When a drive tray's latch is released, this spring throws the front lever out and then holds it open, 55 degrees from shut; it should leave at least 25 N mm there and take no more than 100 N mm when shut, so that closing stays light. It sits round a boss 6.8 mm across and 4.8 high on the lever's pivot axis, with about 5.2 of height free above the boss's foot. Measured from that axis with the lever shut, it pushes forward on the lever's back, a face 6.5 ahead that runs to the right, and takes its reaction on a fixed steel face 5.5 to the left, which reaches 12 behind the axis and starts 3.1 above the boss's foot. 200,000 are needed a year.

Little height and a turning load suit a torsion spring wound round the boss. It is 0.9 mm stainless 301 wire, bent on a wire former, with a mean diameter of 8.4. That leaves a bore of 7.5 over the 6.8 boss when the spring is wound tight.

About 4.2 turns at 0.95 pitch fill 4.9 of the height. With the legs' share the rate is E·d⁴/(64·D·n) = 193,000 × 0.656 / (64 × 8.4 × 4.5), about 0.9 N mm per degree. The spring is made 90 degrees short of its shut position, so it gives 83 N mm shut and 32 with the lever open.

The lower leg is 11 long and its tip bears on the lever's back; the upper one is 10 long and its tip bears on the fixed face. Shut, the wire sees about 1,250 MPa with the coil's curvature counted. That is high, and its set is to be tested.

The model, in CadQuery:

```python
"""Lever spring. It throws the released lever out and keeps it open; closing winds it up.

It is drawn as it stands with the lever shut, wound 90 degrees tighter than it is made; free, it has 3.96 turns with a mean diameter of 8.9.
"""

import math

import cadquery as cq

COIL_D = 8.4
COIL_WIRE = 0.9
COIL_PITCH = 0.95
COIL_TURNS = 4
LEVER_LEG, FIXED_LEG = (10, 11), (265, 10)              # direction and length: the tip of one bears on the lever's back, that of the other on the fixed steel face
COIL_ANGLE = 360 * COIL_TURNS + FIXED_LEG[0] - LEVER_LEG[0] - 180


def coil_leg(leg, hand, z):
    """Root and tip of a leg of the lever spring."""
    angle = math.radians(leg[0])
    way = cq.Vector(math.cos(angle), math.sin(angle), 0)
    root = cq.Vector(-way.y, way.x, 0) * (hand * COIL_D / 2) + cq.Vector(0, 0, z + COIL_WIRE / 2)
    return root, root + way * leg[1]


LOW_LEG, HIGH_LEG = coil_leg(LEVER_LEG, 1, 0), coil_leg(FIXED_LEG, -1, COIL_PITCH * COIL_ANGLE / 360)

helix = cq.Wire.makeHelix(
    COIL_PITCH, COIL_PITCH * COIL_ANGLE / 360, COIL_D / 2, center=cq.Vector(0, 0, COIL_WIRE / 2)
).rotate(cq.Vector(0, 0, 0), cq.Vector(0, 0, 1), LEVER_LEG[0] + 90)

coil = (
    cq.Workplane(cq.Plane(origin=LOW_LEG[0], normal=LOW_LEG[1] - LOW_LEG[0]))
    .circle(COIL_WIRE / 2)
    .sweep(helix, isFrenet=True)
)

spring = coil
for root, tip in (LOW_LEG, HIGH_LEG):
    end = coil.faces("%PLANE").faces(cq.selectors.NearestToPointSelector(root.toTuple())).val()
    spring = spring.union(cq.Workplane(obj=cq.Solid.extrudeLinear(end, tip - root)))

result = spring
```
